We need the piece that joins a robot's elbow drive to its forearm, turning the line of the arm through 90°. Datum: the drive axis z where it meets the mouth of the drive's output cup, with x along the forearm.

- Drive cup: opens toward you at z = 0; Ø102 H7, 16 deep, Ø115 outside; key pin at +x.
- Forearm cup: mouth at x = 60, axis at z = −49.7; Ø82 H7, 22 deep, Ø95 outside; key pin on the side away from the drive.
- Each cup has a 4 mm key pin and twelve radial countersunk M4 screws, 11 from its mouth, the first 15° from the pin. An O-ring lies at each mouth, and a rubber band round each cup covers its screws and keeps splashes out of their holes.

Supply, bus and camera wires pass through from cup to cup. The worst load is a 320 N m shock about the drive axis. Indoors, splashed, 0 to 50 °C. 1,000 a year.

The forearm's upper edge lies only 2.2 mm below the drive cup's mouth (49.7 − 47.5), so there is no room for an inside radius. I fan round sections about a corner at x = 60, z = 0, shrinking from 115 to 95 mm, which keeps both ends flush with their cups.

The wall is 5 mm, so the inside is wider than the spigot bores of 90 and 70 mm. No steel core could be drawn out. It is therefore A356, gravity die cast round a sand core, with both spigots milled afterwards.

The spigots are 15.5 long and bottom on the seam faces, not in the cups. Their M4 threads sit at 10.85, 0.15 nearer the face than the screws, so the countersunk heads pull each seam shut. A slot in each takes the key pin.

Strength is ample: the whole 320 N m on the Ø82/70 spigot, less its twelve holes, is about 16 MPa. Paint protects the outside.

The part in build123d (millimetres):

```python
"""Elbow. The origin lies on the drive axis, 80 above the brief's datum: the drive cup's mouth is at z = -80 here, the forearm's axis at z = -129.7. J3 is the elbow drive."""

import math
from functools import cache
from build123d import *

FOREARM_OFFSET = 129.7
EFFICIENCY = 0.8
CLOSE_PLAY = 0.02
LEAD_IN = 0.5
BEARING_PRESS = 0.01
DOWEL_SLIP = 0.03
KEY_PIN = (4, 8)
SEAM_DRAW = 0.15
JOINT_SEAL_WIDTH = 5
BAND_THICK = 1.5
SEAL_DEPTH = 1.25


class LARGE_SEAM:
    name, d, ring, band = "Large", 115, 7, 12
    spigot, bore, length = 102, 90, 15.5
    screw, screw_length, screws, screw_at = 4, 10, 12, 11


class ELBOW_SEAM(LARGE_SEAM):
    name, d = "Elbow", 95
    spigot, bore = 82, 70


class SMALL_SEAM:
    name, d, ring, band = "Small", 85, 4, 9
    spigot, bore, length = 75, 65, 10.5
    screw, screw_length, screws, screw_at = 3, 8, 8, 7.5


for seam in (LARGE_SEAM, ELBOW_SEAM, SMALL_SEAM):
    seam.pilot = seam.spigot - CLOSE_PLAY
    seam.gland, seam.slot_floor = seam.pilot + 2 * SEAL_DEPTH, seam.screw_at - KEY_PIN[0] / 2 - 0.5


class LARGE:  # J1, J2, J3
    name, seam, d, top, out, port = "Large", LARGE_SEAM, 120, 80, -80, 66
    neck, blend, rim, trim, cap_round, dish, post_circle, post_angles = 110, 18, 30.2, 42.5, 6, 86, 100, (45, 135, 225, 315)
    room, deck, sleeve, lug_circle, lug_angles = 110, -6, 86, 87, (67.5, 157.5, 247.5, 337.5)
    gear, gear_face, gear_seat, gear_d, gear_flange, gear_pilot = 25, -57, -15, 107, 16, 67
    gear_circle, gear_screw, gear_screws, gear_screw_length = 96, 5, 8, 25
    case_d, rollers, nose, inner_ring, spline = 86, 70, 64, 14, 64
    out_circle, out_screw, out_screws, out_screw_length = 42, 8, 8, 16
    bearing, shaft, bearing_d, bearing_w, inner_race, front_bearing = "6805", 25, 37, 7, 28.8, -8.5
    stator, air_gap, stack, winding, rotor_seat, collar = 80, 49, (0, 30), 5, 28, 29.6
    tube, guide, guide_d, nut_thread, shaft_seal_width, joint_seal = 15, "6702", 21, 20, 5, (100, 110)
    well, star_hub, pin_radius, pin_angle, key_angle, pad_angles = 93, 44, 47.8, 100, 0, (160, 219)
    channels = dict(port=(33, 13), motor=(294, 13), brake=(120, 7))  # angle and width of the wires' ways past the brake
    peak, speed, watts, amps = 157, 180, 550, 10.3
    # The greased star is shimmed to slip at 2.4 N m, twice what the level arm asks; at a friction of 0.1 to 0.16 that is 200 to 320 N m, under the 369 that the gear bears in a stop.
    brake_seat, brake_force = 35, 500
    plug, motor_plug, motor_nets, bundle = "XT30 2", "MR30 3", ("U", "V", "W"), 3.2
    grams = dict(outer=620, inner=330, circular=310, flex=70, cam=170, stator=740, rotor=260, spring=9)


class SMALL:  # J4, J5, J6
    name, seam, d, top, out, port = "Small", SMALL_SEAM, 90, 60, -57, 49
    neck, blend, rim, trim, cap_round, dish, post_circle, post_angles = 81, 14, 22.7, 33, 5, 58, 71, (60, 180, 300)
    room, deck, sleeve, lug_circle, lug_angles = 81, -5, 59, 61, (90, 210, 330)
    gear, gear_face, gear_seat, gear_d, gear_flange, gear_pilot = 17, -41, -12, 79, 13, 48
    gear_circle, gear_screw, gear_screws, gear_screw_length = 71, 4, 6, 20
    case_d, rollers, nose, inner_ring, spline = 63, 50, 45, 11, 43
    out_circle, out_screw, out_screws, out_screw_length = 27, 5, 6, 12
    bearing, shaft, bearing_d, bearing_w, inner_race, front_bearing = "6803", 17, 26, 5, 19.9, -7
    stator, air_gap, stack, winding, rotor_seat, collar = 52, 32.5, (2, 14), 3.2, 19.5, 21.6
    tube, guide, guide_d, nut_thread, shaft_seal_width, joint_seal = 12, "6701", 18, 16, 3, (72, 81)
    well, star_hub, pin_radius, pin_angle, key_angle, pad_angles = 65, 33, 34.2, 128, 180, (188, 250)
    channels = dict(port=(44, 10), motor=(278, 11), brake=(158, 7))
    peak, speed, watts, amps = 54, 225, 150, 2.8
    brake_seat, brake_force = 25, 150  # the star is shimmed to slip at 0.5 N m
    plug, motor_plug, motor_nets, bundle = "Micro-Fit 2x1", "Micro-Fit 2x3", ("WINDING", None, "GND", "W", "V", "U"), 2.1
    grams = dict(outer=270, inner=135, circular=160, flex=25, cam=70, stator=150, rotor=48, spring=2.5)


RUNNING_GAP = 0.5
BEARING_LIP = 1.2
PLATE_THICK = 4
STAR_LIFT = 1.8
STAR_THICK = 1.5
STAR_GAP = 0.3
SPRING_GAP = 3
BRAKE_SHIM, ENCODER_SHIM = (5, 0.5), (1.5, 0.3)  # width, and middle thickness: each is picked when the module is built
NUT_PILOT = 1.4
NUT_THREAD = 4.2
PIN_D = 5
CAP_POST = 12
BOARD_THICK = 1.6
TUBE_WALL = 1
GUIDE_WIDTH = 4
RING_THICK = 2
READER_GAP = 1.3
for s in (LARGE, SMALL):
    s.bottom = s.out + s.seam.ring + s.seam.band + RUNNING_GAP
    s.gear_bore, s.lip_bore, s.web = s.gear_d + 1, s.bearing_d - 3, s.front_bearing + s.bearing_w
    s.plate, s.trough = s.top - 36, s.stack[0] - s.winding - 0.8
    s.sleeve_top, s.rear_bearing = s.plate - PLATE_THICK, s.plate - BEARING_LIP - s.bearing_w
    s.star_top = s.plate + STAR_LIFT + STAR_THICK
    s.spring_foot = s.star_top + STAR_THICK + BRAKE_SHIM[1]
    s.spring_seat, s.nut = s.spring_foot + SPRING_GAP, s.plate + STAR_LIFT + ENCODER_SHIM[1]
    s.shoulder = s.nut + NUT_PILOT
    s.guide_seat = s.shoulder + NUT_THREAD
    s.rings = s.guide_seat + GUIDE_WIDTH
    s.tube_top, s.tube_bore = s.rings + RING_THICK, s.tube - 2 * TUBE_WALL
    s.board = s.tube_top + READER_GAP
    s.plate_d, s.star_d, s.cap_seat = s.room - 2, 2 * (s.pin_radius - STAR_GAP) - PIN_D, s.board + BOARD_THICK + CAP_POST
    s.cup_floor, s.seal_floor = s.out + s.seam.length + RUNNING_GAP, s.bottom + JOINT_SEAL_WIDTH + 0.2
    s.cam_bore, s.cam_top, s.journal = s.shaft - 1, s.gear_seat - 0.5, s.shaft + BEARING_PRESS
    s.rated = round(EFFICIENCY * s.watts / math.radians(s.speed))
ELBOW_FACE = 60
LINK_WALL = 5
BOTTOM = (Align.CENTER, Align.CENTER, Align.MIN)
TOP = (Align.CENTER, Align.CENTER, Align.MAX)


def spaced(count, start=0):
    return [start + 360 * k / count for k in range(count)]


def radial(radius, z, angles):
    """Places on a barrel, each with its z pointing outward."""
    return [Rot(0, 0, a) * Pos(radius, 0, z) * Rot(0, 90, 0) for a in angles]


def chamfered(profile):
    """Corners (diameter, z, chamfer) as plain corners (diameter, z)."""
    corners = []
    for k, (d, z, *cut) in enumerate(profile):
        if not cut:
            corners.append((d, z))
        for other in (profile[k - 1], profile[(k + 1) % len(profile)]) if cut else ():
            share = cut[0] / math.hypot((other[0] - d) / 2, other[1] - z)
            corners.append((d + (other[0] - d) * share, z + (other[1] - z) * share))
    return corners


def turned(profile, mode=Mode.ADD):
    """Revolves a profile of (diameter, z) about z."""
    with BuildSketch(Plane.XZ) as half:
        corners = [(-d / 2, z) for d, z in chamfered(profile)]
        with BuildLine():
            Polyline(*corners, close=True)
        make_face()
    return revolve(half.sketch, Axis.Z, mode=mode)


def holes(places, d, depth):
    """Flat-bottomed holes that go in against each place's z."""
    with Locations(*places):
        Cylinder(d / 2, depth, align=TOP, mode=Mode.SUBTRACT)


def seam_places(seam, draw=0, angles=None):
    """The screws of a seam whose faces meet at z = 0, with the cup above."""
    return radial(seam.d / 2 - BAND_THICK - 0.3, seam.screw_at - draw, angles or spaced(seam.screws, 180 / seam.screws))


def spigot_holes(frame, seam):
    holes([frame * p for p in seam_places(seam, SEAM_DRAW)], seam.screw, seam.screw_length + 2)
    with Locations(frame * Pos(seam.pilot / 2, 0, seam.slot_floor)):  # slot for the key pin
        Box(seam.pilot - seam.bore + 2, KEY_PIN[0] + DOWEL_SLIP, seam.length, align=BOTTOM, mode=Mode.SUBTRACT)


def spigot(seam):
    with BuildPart() as part:
        turned([(seam.bore, -1), (seam.pilot, -1), (seam.pilot, seam.length, LEAD_IN), (seam.bore, seam.length)])
        spigot_holes(Pos(), seam)
    return part.part


ELBOW_PORT = Pos(ELBOW_FACE, 0, -FOREARM_OFFSET) * Rot(0, 90, 0)


@cache
def elbow_bend(wall=0):
    """Circles fanned about the bend's inner corner, from the J3 flange to the forearm."""
    with BuildPart() as part:
        for k in range(7):
            share = (1 - math.cos(math.pi * k / 6)) / 2
            reach = ELBOW_FACE + (FOREARM_OFFSET + LARGE.out - ELBOW_FACE) * share
            with BuildSketch(Plane(Pos(ELBOW_FACE, 0, LARGE.out) * Rot(0, -15 * k, 0) * Pos(-reach, 0, 0) * Rot(0, 0, 30))):
                Circle((LARGE_SEAM.d + (ELBOW_SEAM.d - LARGE_SEAM.d) * k / 6) / 2 - wall)
        loft()
    return part.part


@cache
def elbow_room():
    with BuildPart() as part:
        add(elbow_bend(LINK_WALL))
        split(bisect_by=Plane.XY.offset(LARGE.out - 6), keep=Keep.BOTTOM)
        split(bisect_by=Plane.YZ.offset(ELBOW_FACE - 6), keep=Keep.BOTTOM)
        for place, seam in ((Pos(0, 0, LARGE.out), LARGE_SEAM), (ELBOW_PORT, ELBOW_SEAM)):
            with Locations(place * Pos(0, 0, -8)):
                Cylinder(seam.bore / 2, 48, align=BOTTOM)
    return part.part


with BuildPart() as part:
    add(elbow_bend())
    add(elbow_room(), mode=Mode.SUBTRACT)
    add(Pos(0, 0, LARGE.out) * spigot(LARGE_SEAM))
    add(ELBOW_PORT * spigot(ELBOW_SEAM))

result = part.part
```
